A rectangular slide carries the microwave array and moves it 30 mm either way. This part is the slide's front or rear member. Origin at the middle of the slide; x is the direction in which it is pushed.

The two side members' inner faces are at y = ±495. On the outer face, x = 441, two air bags push at y = ±200, each with up to 750 N, through a seat 44 mm in diameter. An M8 bolt runs through the part to hold each bag. Brackets for the array's guides are welded on near y = ±320, and each pair takes 540 N downward, shocks included.

Stay within 45 mm inward of the outer face, as air ducts stand behind. It is warm and steamy there. 40 a year.

The pushes are horizontal and the weight is vertical, so a closed section suits both. A 30 x 50 x 3 mm tube in S235, standing on edge, keeps within the 45 mm depth. It is sawn to 990 mm to fit between the side members.

A bag's 750 N, taken 310 mm from the side member's centreline, gives 232 N·m. At the bolt hole, the weakest place, that is about 80 MPa. The guides' load adds little: 540 N at 190 mm is 103 N·m, or 19 MPa about the tall axis.

An M8 bolt would draw 3 mm walls together. The two holes at y = ±200 are therefore 14 mm and go through both walls, to take a welded crush sleeve. They are drilled in a jig, so that the bags line up with their other ends.

The part in build123d (millimetres):

```python
"""Slide end. It is drawn about its own middle and lies along x, which is the slide's y; its own y is the direction of the push."""

import math
from functools import cache
from build123d import *

def tan(degrees): return math.tan(math.radians(degrees))


SLEEVE = {8: 14, 10: 16}  # welded into a tube that a bolt would crush
FRAME_TUBE = (30, 30, 3)
TUBE_R = 4
RAIL = FRAME_TUBE[0]
SLIDE_TUBE = (30, 50, 3)
SLIDE_Y = 510
BAG_Y = 200
X, Y, Z = Vector(1, 0, 0), Vector(0, 1, 0), Vector(0, 0, 1)
WAY, CUT = {"x": X, "y": Y, "z": Z}, Mode.SUBTRACT


def across(axis, level):
    """The sketch plane square to an axis; it reads (y, z), (x, z) or (x, y)."""
    return {"x": Plane.YZ.offset(level), "y": Plane.XZ.offset(-level), "z": Plane.XY.offset(level)}[axis]


def pull(sketch, axis, span, mode=Mode.ADD):
    extrude(sketch.sketch, max(span) - min(span), dir=WAY[axis], mode=mode)


def prism(axis, span, corners, mode=Mode.ADD):
    """An extruded outline; a corner's third number is its radius."""
    with BuildSketch(across(axis, min(span))) as s:
        Polygon(*[c[:2] for c in corners], align=None)
        for c in corners:
            if len(c) == 3:
                fillet(s.vertices().sort_by_distance((*c[:2], 0))[0], c[2])
    pull(s, axis, span, mode)


def pads(axis, span, size, centres=((0, 0),), r=0, mode=Mode.ADD):
    with BuildSketch(across(axis, min(span))) as s:
        with Locations(*centres):
            RectangleRounded(*size, r) if r else Rectangle(*size)
    pull(s, axis, span, mode)


def rounds(axis, span, d, centres=((0, 0),), mode=Mode.ADD):
    with BuildSketch(across(axis, min(span))) as s:
        with Locations(*centres):
            Circle(d / 2)
    pull(s, axis, span, mode)


def holes(axis, span, d, centres=((0, 0),)):
    rounds(axis, span, d, centres, CUT)


def tube(section, length, mitres=(0, 0), r=TUBE_R):
    """Box section along x about the origin, its width along y; the ends are mitred about z."""
    w, h, wall = section
    reach = (-length / 2 - w, length / 2 + w)
    pads("x", reach, (w, h), r=r)
    pads("x", reach, (w - 2 * wall, h - 2 * wall), r=max(r - wall, 0), mode=CUT)
    prism("z", (-h, h), [(end * length / 2 + side * 0.55 * w * tan(mitres[end > 0]), side * 0.55 * w) for end, side in ((-1, -1), (1, -1), (1, 1), (-1, 1))], Mode.INTERSECT)


def grid(us, vs):
    return [(u, v) for u in us for v in vs]


def either(size):
    return (-size, size)


@cache
def make_slide_end():
    with BuildPart() as p:
        tube(SLIDE_TUBE, 2 * SLIDE_Y - RAIL)
        holes("y", either(RAIL), SLEEVE[8], grid(either(BAG_Y), [0]))
    return p.part


result = make_slide_end()
```
